Between a robot's wheel hub and its outer wheel bearing there is a gap of 11.15 mm along an 8 mm axle, and something has to fill it so that the wheel nut can clamp hub and bearing together. The bearing's inner ring is 8 mm inside and 12.5 mm outside. The ring around it stands still and must not be touched.

The hub's back face is plastic, with a 3.1 mm slot across it for a drive pin. The nut clamps with about 1 kN. The part turns with the axle, passes through a fixed 19.6 mm hole, and must slide on by hand when a wheel is changed. Twenty a year.

It is a plain sleeve, turned from 6061 aluminium and cut to 11.15 mm. Its length sets where the wheel sits, so both ends are faced square.

The bore is 8.03 mm: it slides over the axle by hand and still stays centred. The outside is 11 mm. That is 0.75 mm a side smaller than the bearing's inner ring, so it can't rub on anything that stands still, and it clears the fixed hole by 4.3 mm.

The hub end decides how thin the wall may be. The sleeve's end has 44 mm², of which the pin slot takes about 9, leaving 35 mm². A clamp of 1 kN then presses the plastic at 28 MPa. A thinner wall would raise that directly.

The part in CadQuery (millimetres):

```python
"""Axle spacer."""

import cadquery as cq

HUB_Y = 155
HUB_BORE = 8.03
BEARING_W = 7
BRACKET_Y = 144
END_PLAY = 0.3
COLLAR_D = 11
OUTER_BEARING_Y = BRACKET_Y - END_PLAY / 2 - BEARING_W
SPACER_L = HUB_Y - OUTER_BEARING_Y - BEARING_W

result = (
    cq.Workplane("XY")
    .circle(COLLAR_D / 2)
    .circle(HUB_BORE / 2)
    .extrude(SPACER_L)
)
```
